Rear end piece of an electric cylinder; it holds the screw's thrust bearings. Distances run rearward from its joint with the body.
- Body: register bore 86, 6 deep; inner bore 85.5; outline 105 over flats, lobes R13.5 on a 77 square.
- Bearing pair: 80 outside, from 12 to 57.5; outer rings may be touched down to 65.
- Screw collar: 44 diameter, from 5.75 to 13.75.
- Threaded ring M82 x 1.5, 22 long, clamps the pair from behind.
- Rubber buffer 62 x 47 x 10, from -7 to 3.
- Drive unit seats at 75: bore 90, with a bearing in it from 81 on.
- Four screws on the 77 square: heads 20 x 44, M12 shanks 55 long; the drive's screws enter the heads.
- Breather M12 x 1, 5 long, in one flat at 16, 19 off centre; it must vent the body's bore.
- 82 kN both ways; 2,000 a year.

Thrust of 82 kN goes forward into a shoulder and rearward into a thread. The shoulder, 80 to 65, sees 82,000 / 1,708 = 48 MPa, which 6061-T6 carries. The blank is sawn from an extrusion with the body's outline. Seat, thread and rear pilot are turned in one chucking, so that the screw and the drive share an axis.

The throat is 45, only 0.5 mm round the collar, to keep the bearing grease in. An undercut of 82.4 ends the M82 thread before the seat. It leaves 2.7 mm to the screws' counterbores. The rear pilot is 5.7 long and ends 0.3 before the drive's bearing.

An air hole running straight back would cut into the bearing seat. The 8 mm way is therefore drilled at 30°, outward from the joint face to the breather's hole. It starts on a 13 mm spot face, so that the drill does not wander.

The model, in OpenSCAD:

```openscad
// Bearing housing.

$fn = 192;

EPS = 0.01;
FIT = 0.05;  // play of a spigot in its bore
LEAD_IN = 0.5;
BODY = 105;
BODY_FLAT = 42;
BODY_SLOPE = 17;  // degrees, from a flat down to the valley beside a lobe
LOBE_R = 13.5;
TIE_SQUARE = 77;
TIE_CLEAR = 13.5;
TIES = [for (s = [[1, 1], [-1, 1], [-1, -1], [1, -1]]) s * TIE_SQUARE / 2];
PROFILE_AT = 65;
PROFILE_L = 430;
REGISTER_D = 86;
SPIGOT_L = 5;
SLEEVE_L = 44;
SLEEVE_SUNK = 0.5;
SLEEVE_SEAT = 21;
BUMPER_SUNK = 8;
REAR_BUMPER = [62, 47];
THRUST_COLLAR = [44, 8];
REAR_AT = 570;
HOUSING_AT = PROFILE_AT + PROFILE_L;
PILOT_D = 90;  // carries the gearbox or the inline housing
PILOT_DEPTH = 6;
PILOT_GAP = 0.3;
PILOT_L = PILOT_DEPTH - PILOT_GAP;  // its end keeps the gearbox's output bearing in its seat
THRUST_AT = 507;
THRUST_D = 80;
THRUST_T = 22.75;
THRUST_SHOULDER = 65;
HOUSING_THROAT = THRUST_COLLAR[0] + 1;  // the narrow gap round the collar keeps the grease in
RETAINER_AT = THRUST_AT + 2 * THRUST_T;
RETAINER_D = 82;
VENT_AT = 511;
VENT_Y = -19;
VENT_D = 12;
VENT_PITCH = 1;
VENT_TAP = 7;
VENT_DRILL = 10;
// air way from the profile to the vent: where it passes the joint face, degrees, depth from there
AIR_D = 8;
AIR_X = -35.5;
AIR_SLANT = 30;
AIR_DEPTH = 17;
AIR_SPOT = [13, 2.5];  // spot face that its drill starts on, open to the spigot's rim: diameter, how far outward

// Corners [diameter, z] or [diameter, z, chamfer] of a turned outline, as points [radius, z].
function chamfered(corners) =
    let (n = len(corners), points = [for (c = corners) [c[0] / 2, c[1]]])
    [for (k = [0 : n - 1])
        let (c = corners[k], p = points[k])
        each (len(c) == 2
            ? [p]
            : [for (q = [points[(k + n - 1) % n], points[(k + 1) % n]])
                p + (q - p) / norm(q - p) * c[2]])];

function reversed(list) = [for (k = [len(list) - 1 : -1 : 0]) list[k]];

// Cylinders along z.
module rod(d, z0, z1, at = [[0, 0]]) {
    for (p = at)
        translate([p[0], p[1], min(z0, z1)])
            cylinder(d = d, h = abs(z1 - z0));
}

// Height of a 140 degree drill's point.
function drill_point(d) = d / 2 * tan(20);

// Drilled hole from the origin along z, tapped if a thread is given.
module blind_hole(core, depth, thread = 0, tapped = 0) {
    rotate_extrude()
        polygon([[0, -EPS], [core / 2, -EPS], [core / 2, depth], [0, depth + drill_point(core)]]);
    if (thread > 0)
        rod(thread, -EPS, tapped);
}

// The outline that profile and housings share: four flats and four lobes.
module body_section() {
    run = 12;
    valley = BODY / 2 - run * tan(BODY_SLOPE);
    side = [
        [valley, -BODY_FLAT / 2 - run],
        [BODY / 2, -BODY_FLAT / 2],
        [BODY / 2, BODY_FLAT / 2],
        [valley, BODY_FLAT / 2 + run]
    ];
    offset(r = -1) offset(delta = 1) {
        polygon([for (k = [0 : 3], p = side)
            [p[0] * cos(90 * k) - p[1] * sin(90 * k), p[0] * sin(90 * k) + p[1] * cos(90 * k)]]);
        for (p = TIES)
            translate(p) circle(LOBE_R);
    }
}

HOUSING_L = REAR_AT - HOUSING_AT;
function _h(station) = station - HOUSING_AT;
HOUSING_FROM = -SPIGOT_L;
HOUSING_TO = HOUSING_L + PILOT_L;
HOUSING_UNDERCUT = [RETAINER_D + 0.4, _h(RETAINER_AT) - 0.5, _h(RETAINER_AT) + 3.5];
HOUSING_INSIDE = [
    [REAR_BUMPER[0], HOUSING_FROM, LEAD_IN],
    [REAR_BUMPER[0], HOUSING_FROM + BUMPER_SUNK],
    [HOUSING_THROAT, HOUSING_FROM + BUMPER_SUNK],
    [HOUSING_THROAT, _h(THRUST_AT) - 1],
    [THRUST_SHOULDER, _h(THRUST_AT) - 1],
    [THRUST_SHOULDER, _h(THRUST_AT)],
    [THRUST_D, _h(THRUST_AT)],
    [THRUST_D, HOUSING_UNDERCUT[1], LEAD_IN],
    [HOUSING_UNDERCUT[0], HOUSING_UNDERCUT[1]],
    [HOUSING_UNDERCUT[0], HOUSING_UNDERCUT[2]],
    [RETAINER_D, HOUSING_UNDERCUT[2]],
    [RETAINER_D, HOUSING_TO]
];
HOUSING_ROUND = [
    [REGISTER_D - FIT, HOUSING_FROM, LEAD_IN],
    [REGISTER_D - FIT, 0],
    [BODY - 8, 0],
    [BODY - 8, HOUSING_L],
    [PILOT_D - FIT, HOUSING_L],
    [PILOT_D - FIT, HOUSING_TO, LEAD_IN]
];

module housing() {
    difference() {
        union() {
            difference() {
                linear_extrude(HOUSING_L) body_section();
                rod(PILOT_D, -EPS, HOUSING_L + EPS);
            }
            rotate_extrude()
                polygon(chamfered(concat(HOUSING_ROUND, reversed(HOUSING_INSIDE))));
        }
        rod(TIE_CLEAR, -EPS, HOUSING_L + EPS, TIES);
        rod(SLEEVE_SEAT, HOUSING_L - SLEEVE_SUNK - SLEEVE_L, HOUSING_TO + EPS, TIES);

        // vent
        translate([-BODY / 2, VENT_Y, _h(VENT_AT)])
            rotate([0, 90, 0])
                blind_hole(VENT_D - VENT_PITCH, VENT_DRILL, VENT_D, VENT_TAP);

        // air way and its spot face
        translate([AIR_X, VENT_Y, 0])
            rotate([0, -AIR_SLANT, 0]) {
                rod(AIR_D, -AIR_DEPTH, AIR_DEPTH);
                rod(AIR_SPOT[0], -AIR_DEPTH, 0, [[-AIR_SPOT[1], 0]]);
            }
    }
}

housing();
```
